A levelling rod keeps a palletizing robot's gripper upright by holding this lever, which is also one side of the fork that carries the gripper. From the wrist pivot, the rod's pin sits 300 mm away, 33 degrees forward of upright. The pin has a 32 mm press seat and a 39.8 x 4 mm head on the inner side. The lever's inner face is 52 mm from the arm's centre plane and the rod's centreline 96 mm.

At the pivot a 50 mm sleeve slides through. A 20 mm cross plate meets the lever with its top 83 mm below the pivot, and the gripper turns past at 119 mm below. The rod pulls or pushes with up to 2.7 kN. For setting, a 6 mm pin enters 65 mm above the pivot and a 12 mm key from below. Yearly need: 60.

Fork side and lever arm are cut as one plate, so no weld lies between the rod's pin and the pivot. It is 20 mm S355, laser-cut, with both bores and the pin's recess machined. The 6 mm setting hole is too narrow to laser-cut through 20 mm, so it is drilled and reamed, and the key's notch is milled to width.

The rod runs beside the plate, not in it, and that sets the thickness. Its centreline is 96 - 62 = 34 mm from the plate's middle, so 2.7 kN bends the tip sideways with 92 Nm. Through the pin's bore and recess, the weakest section, that gives about 70 MPa. A much thinner plate would flex and let the gripper nod.

The arm tapers from a 51 mm radius at the pivot to 28 mm at the pin. The 40 mm recess, 4 mm deep, sinks the pin's head flush and leaves 16 mm of press seat.

The leg is 102 mm wide and ends 117 mm below the pivot, 2 mm clear of the gripper. The setting pin has its own 6 mm hole, and a notch 12 mm wide and 6 mm high in the bottom edge takes the key.

CAD program (CadQuery, mm):

```python
"""Wrist lever. The pivot is the origin, Y is up and -X forward. z = 0 is the outer face, beside the rod; Z points to the arm's centre plane."""

import math
import cadquery as cq

LEVER = 300
LEVER_HEADING = 123
ZERO_PIN_D, ZERO_KEY_W = 6, 12  # at its zero each axis takes a pin or key through both links


def polar(r, angle, about=(0, 0)):
    return about[0] + r * math.cos(math.radians(angle)), about[1] + r * math.sin(math.radians(angle))


LEVER_TIP = polar(LEVER, LEVER_HEADING)
LINK_T = 20
WRIST_SEAL = (50, 68, 7)
CHEEK_W, CHEEK_DROP, LEVER_TIP_R = 102, 117, 28
ELBOW_ZERO_R = 65  # the pin enters through the wrist lever, with the wrist level and the forearm plumb
ZERO_NOTCH_H = 6
PIN_SEAT_D = 32
PIN_HEAD_T = 4
PIN_RECESS_D = 40

CENTRE = [(0, 0)]


def lever_outline():
    """Two circles and their tangents, the first at the origin, with the wrist cheek below it."""
    r0, r1 = CHEEK_W / 2, LEVER_TIP_R
    lean = math.degrees(math.acos((r0 - r1) / LEVER))
    upper, lower = LEVER_HEADING - lean, LEVER_HEADING + lean
    # the lower tangent meets the cheek's front edge here
    corner_y = r0 * (1 + math.cos(math.radians(lower))) / math.sin(math.radians(lower))
    return (
        cq.Workplane("XY")
        .moveTo(-r0, -CHEEK_DROP)
        .lineTo(r0, -CHEEK_DROP)
        .lineTo(r0, 0)
        .threePointArc(polar(r0, upper / 2), polar(r0, upper))
        .lineTo(*polar(r1, upper, LEVER_TIP))
        .threePointArc(polar(r1, LEVER_HEADING, LEVER_TIP), polar(r1, lower, LEVER_TIP))
        .lineTo(-r0, corner_y)
        .close()
    )


notch = cq.Workplane("XY").center(0, -CHEEK_DROP).rect(ZERO_KEY_W, 2 * ZERO_NOTCH_H).extrude(LINK_T)

lever = (
    lever_outline()
    .extrude(LINK_T)
    .cut(notch)
    .faces(">Z")
    .workplane(origin=(0, 0, LINK_T))
    .pushPoints(CENTRE)
    .hole(WRIST_SEAL[0])
    .pushPoints([LEVER_TIP])
    .cboreHole(PIN_SEAT_D, PIN_RECESS_D, PIN_HEAD_T)
    .pushPoints([(0, ELBOW_ZERO_R)])
    .hole(ZERO_PIN_D)
)

result = lever
```
